A 135 kg person sits on this ring, and may lean right forward; design for 1,500 N. It covers the bowl of a composting toilet and swings up 145 degrees for cleaning. Take the hinge axis and the centreline as datum. The flat deck lies 26 mm below the axis, with two pads 3.25 mm higher, 140 mm either side and 293 mm forward. The bowl's opening is 216 × 246 mm, centred 186 mm forward, and its flange, 256 × 286 mm, lies 2.4 mm thick on the deck. Two hinges 18 mm wide stand 70 mm either side. Their feet reach 37 mm forward and rise to 16 mm above the deck, and a 6 mm pin sticks out 6 mm at each side: the inner end is for the seat, the outer for the lid. The lid opens first, and its rear edge swings in under the pins, 20 to 22 mm below the axis. The ring is washed often. Yearly need: 3,000.

Weight must reach the deck without passing through the hinges, so the ring stands on six feet moulded beneath it, outside the bowl's flange. The front two are shorter and land on the raised pads. If a sitter leans forward onto those two alone, each takes 750 N on about 82 mm², or 9 MPa.

Polypropylene stands washing and moulds well in one piece. The ring is a shell 364 mm wide and 18 mm high with a 3.5 mm wall, stiffened by a rib that runs all round the opening. The opening narrows to about 211 × 241 mm, so the seat's edge overhangs the bowl's.

At the rear, two notches clear the hinges' feet. A 4.5 mm lug beside each hinge takes the inner end of the pin in a 6.3 mm hole, drilled after moulding so that both lie in line.

The part in FreeCAD (millimetres):

```python
"""Seat. The hinge axis lies at y = 401, z = 736, the centreline at x = 0; forward is -y."""

import math
import FreeCAD as App
import Part
from FreeCAD import Vector


def tan(a):
    return math.tan(math.radians(a))


DECK_Z = 710
BROW_Z = (693, 714)
SEAT_HALF, SEAT_Y, SEAT_R, SEAT_Z, SEAT_WALL = 182, (22, 428), (178, 165), (716, 734), 3.5
HINGE_X = 70
HINGE_Y = 401
HINGE_Z = 736
HINGE_W = 18
HINGE_R = 7
HINGE_PIN = 6
LUG_T = 4.5
GUSSET_H = 16
LUG_BACK = [(HINGE_Y - 8, SEAT_Z[0]), (HINGE_Y + HINGE_R + 0.7, HINGE_Z - 9)]  # sloped, so that the lid's rear edge can swing in under the lugs
BUMPERS = [(140, 108, BROW_Z[1] - 0.75), (152, 215, DECK_Z), (125, 320, DECK_Z)]  # the front ones stand on the raised pads
BOWL_Y = 215
BOWL_SIZE = (216, 246)


def bosses(x, y, z, d, height, way=1):
    """Two round bosses with draft, one either side of the centreline, from z up or (way=-1) down."""
    return [
        Part.makeCone(d / 2, d / 2 - height * tan(0.6), height, Vector(s * x, y, z), Vector(0, 0, way))
        for s in (1, -1)
    ]


def outline(arcs, grow):
    """A closed wire, symmetric about the centreline, from the arcs of its right half.

    Each arc is (x, y, radius, start angle, end angle); lines close the gaps between them.
    """
    right = []
    for x, y, r, start, end in arcs:
        angles = [math.radians(t) for t in (start, (start + end) / 2, end)]
        right.append([Vector(x + (r + grow) * math.cos(t), y + (r + grow) * math.sin(t), 0) for t in angles])
    left = [[Vector(-p.x, p.y, 0) for p in reversed(points)] for points in reversed(right)]
    points = right + left

    edges = []
    for arc, following in zip(points, points[1:] + points[:1]):
        edges.append(Part.Arc(*arc).toShape())
        if arc[-1].distanceToPoint(following[0]) > 1e-6:
            edges.append(Part.makeLine(arc[-1], following[0]))
    return Part.Wire(edges)


def bowl_plan(grow=0):
    w, l = BOWL_SIZE
    r = w / 2 - 4
    x, dy = w / 2 - r, l / 2 - r
    return outline([(x, BOWL_Y - dy, r, -90, 0), (x, BOWL_Y + dy, r, 0, 90)], grow)


def seat_plan(grow=0):
    """The seat's outline, with round corners and a straight rear edge."""
    # each arc's centre and radius
    front = (SEAT_HALF - SEAT_R[0], SEAT_Y[0] + SEAT_R[0], SEAT_R[0])
    side = (SEAT_HALF - SEAT_R[1], SEAT_Y[1] - SEAT_R[1], SEAT_R[1])
    rear_r = 80
    dy = HINGE_Y - 13 - rear_r - side[1]
    dx = math.sqrt((side[2] - rear_r) ** 2 - dy**2)
    rear = (side[0] + dx, side[1] + dy, rear_r)
    a = math.degrees(math.atan2(dy, dx))  # where the side's arc meets the rear one
    return outline([(*front, -90, 0), (*side, 0, a), (*rear, a, 90)], grow)


def drafted(plan, grow, z, height, taper):
    """A plan raised (or sunk) from z, narrowing on the way."""
    start = plan(grow).translated(Vector(0, 0, z))
    end = plan(grow - abs(height) * tan(taper)).translated(Vector(0, 0, z + height))
    return Part.makeLoft([start, end], True, True)


def seat_body(inset):
    """The seat's ring, set in all round."""
    height = SEAT_Z[1] - SEAT_Z[0] - inset
    ring = drafted(seat_plan, -inset, SEAT_Z[0], height, 3).cut(
        drafted(bowl_plan, inset, SEAT_Z[0] + height, -height, 8)
    )
    top = max(ring.Faces, key=lambda f: f.CenterOfMass.z)
    return ring.makeFillet(5.5 - inset, top.Edges)


def lug(x, corners, draft_from):
    """A hinge lug round the hinge's axis, from x outward, thickest at draft_from."""
    section = [
        Vector(x + LUG_T / 2 + s * (LUG_T / 2 - abs(dz) * tan(0.6)), HINGE_Y - 60, draft_from + dz)
        for s in (1, -1)
        for dz in (-40 * s, 0, 40 * s)
    ]
    draft = Part.Face(Part.makePolygon(section + section[:1])).extrude(Vector(0, 100, 0))

    # the round runs from the rear corner over the top, down to the sloped upper edge
    (rear_y, rear_z), (front_y, front_z) = corners[-2:]
    slope = math.atan2(rear_z - front_z, rear_y - front_y)
    r = HINGE_R + 0.5
    over, end = [
        Vector(x - 1, HINGE_Y + r * math.cos(t), HINGE_Z + r * math.sin(t))
        for t in (math.pi / 2 + slope, math.pi + 2 * slope)
    ]
    points = [Vector(x - 1, y, z) for y, z in corners]
    sides = Part.makePolygon([end, points[-1], *points[:-1]])
    profile = Part.Wire([*sides.Edges, Part.Arc(points[-2], over, end).toShape()])
    return Part.Face(profile).extrude(Vector(LUG_T + 2, 0, 0)).common(draft)


ceiling = SEAT_Z[1] - SEAT_WALL
body = seat_body(0).cut(seat_body(SEAT_WALL))

# a rib all round
rib_h = ceiling - SEAT_Z[0] - 1
rib = drafted(bowl_plan, 27, ceiling, -rib_h, 1).cut(drafted(bowl_plan, 24.8, SEAT_Z[0] + 1, rib_h, 1))
body = body.fuse(rib)

for x, y, z in BUMPERS:
    body = body.fuse(bosses(x, y, ceiling, 14, ceiling - z, -1))
    body = body.cut(bosses(x, y, z, 9, ceiling - z))

# room for the hinges' gussets
room_h = DECK_Z + GUSSET_H - 1 - SEAT_Z[0]
room_w = HINGE_W + 0.8
for s in (1, -1):
    section = [
        Vector(s * HINGE_X + dx, HINGE_Y, SEAT_Z[0] + dz)
        for dx, dz in (
            (-room_w / 2, 0),
            (room_w / 2, 0),
            (room_w / 2 - room_h * tan(1), room_h),
            (-room_w / 2 + room_h * tan(1), room_h),
        )
    ]
    room = Part.Face(Part.makePolygon(section + section[:1])).extrude(Vector(0, -25, 0))
    body = body.cut(room)

rear = HINGE_Y + HINGE_R + 0.5
hinge_lug = lug(
    HINGE_X - HINGE_W / 2 - 0.5 - LUG_T,
    [(HINGE_Y - 16, SEAT_Z[0]), *LUG_BACK, (rear, HINGE_Z), (HINGE_Y - 16, SEAT_Z[1] - 2)],
    SEAT_Z[0],
)
body = body.fuse(hinge_lug).fuse(hinge_lug.mirror(Vector(0, 0, 0), Vector(1, 0, 0)))

pin = Part.makeCylinder((HINGE_PIN + 0.3) / 2, 2 * HINGE_X, Vector(-HINGE_X, HINGE_Y, HINGE_Z), Vector(1, 0, 0))
result = body.cut(pin).removeSplitter()
Part.show(result)
```
